On this drone, the camera mount floats on rubber balls so that rotor shake doesn't reach the picture. This part lies between mount and balls. Datum: centre of thrust, x aft, in mm.

- Six balls at (-92, ±9), (-46, ±31) and (0, ±31). Each has a groove for a 3 mm plate, 7 mm across at its bottom.
- Two bars on top, 45 long across the aircraft, each with M3 threads at y = ±8: a hinge block at x = -13.5 and a clamp bar at x = -80.4.
- The camera's two upright cheeks lie against the bars' ends, at y = ±22.5. With the camera level they reach down past this part between x = -86 and -61.
- The deck lies 8 mm below. Its screws at (-100, ±17) and (-33, ±34) must stay reachable with a key from above.
- 85 N downward; with the camera tilted fully up, the hinge block bears 92 N.
- Stay out of the 229 mm rotor discs centred at (-143, ±141).
- Stay clear of the top deck, which begins at x = 13 at nearly the height of this part.
- One per aircraft, 150 a year.

The balls' grooves fix the thickness at 3 mm, and a flat plate full of holes suits routing. Phenolic laminate is cheap and stiff enough here. In the worst case the hinge block's ends press with 46 N each, 8.5 mm inboard of the rear balls. Over the 32 mm of plate behind the opening, that gives 391 / 48 = 8 MPa.

The plate is 80 mm wide at the rear four balls, which leaves 5.5 mm outside their holes. Its rear edge ends 4 mm short of the top deck. Ahead of x = -55 it narrows to 43 mm and less, so that the cheeks pass it with 1 mm to spare on each side. The front balls lie close together and need no more; at full width its edge would also reach the rotor discs.

Two 6.5 mm holes stand over the deck's rear screws and let a key through; the narrow nose passes between the front ones. Between the bars, a 38 x 28 mm opening saves weight where little load passes. The balls snap into 7 mm holes, and the bars' screws pass through 3.2 mm ones.

CAD program (CadQuery, mm):

```python
"""Isolated plate."""

from math import asin, cos, degrees, radians
import cadquery as cq

M3_CLEAR = 3.2
PLATE_T = 3
WAIST_POST = (-33, 34)
DAMPER_NECK = 7
DAMPERS = [(-92, 9), (-46, 31), (0, 31)]  # evenly spaced fore and aft
ISOLATED_OUTLINE = [(-108, 10, 6), (-97, 13, 6), (-90, 21.5, 6), (-55, 21.5, 4), (-55, 40, 8), (9, 40, 8)]
ISOLATED_VENT, KEY_HOLE_D = (-42, 38, 28, 7), 6.5
PIVOT_X, PIVOT_H = -13.5, 8
BAR_W = 8
BAR_SCREW_Y = 8
SLOT_R = 67
CLAMP_ANGLE = degrees(asin((PIVOT_H - BAR_W / 2) / SLOT_R))  # the clamp screws lie this far under the hinge
CLAMP_X = PIVOT_X - SLOT_R * cos(radians(CLAMP_ANGLE))


def both(*points):
    """Each point of the right side, after its twin on the left."""
    return [(x, side * y) for x, y in points for side in (-1, 1)]


def rounded(corners, thickness):
    """A plate from corners (x, y, radius)."""
    body = cq.Workplane("XY").polyline([corner[:2] for corner in corners]).close().extrude(thickness)
    for x, y, radius in corners:
        if radius:
            body = body.edges(cq.selectors.NearestToPointSelector((x, y, thickness / 2))).fillet(radius)
    return body


def symmetric(half, thickness):
    return rounded([(x, -y, r) for x, y, r in half] + half[::-1], thickness)


def window(x, length, width, radius):
    return (
        cq.Workplane("XY")
        .center(x, 0)
        .rect(length, width)
        .extrude(PLATE_T)
        .edges("|Z")
        .fillet(radius)
    )


plate = (
    symmetric(ISOLATED_OUTLINE, PLATE_T)
    .cut(window(*ISOLATED_VENT))
    .faces(">Z")
    .workplane(origin=(0, 0, 0))
    .pushPoints(both(*DAMPERS))
    .hole(DAMPER_NECK)
    .pushPoints(both((CLAMP_X, BAR_SCREW_Y), (PIVOT_X, BAR_SCREW_Y)))
    .hole(M3_CLEAR)
    .pushPoints(both(WAIST_POST))
    .hole(KEY_HOLE_D)
)

result = plate
```
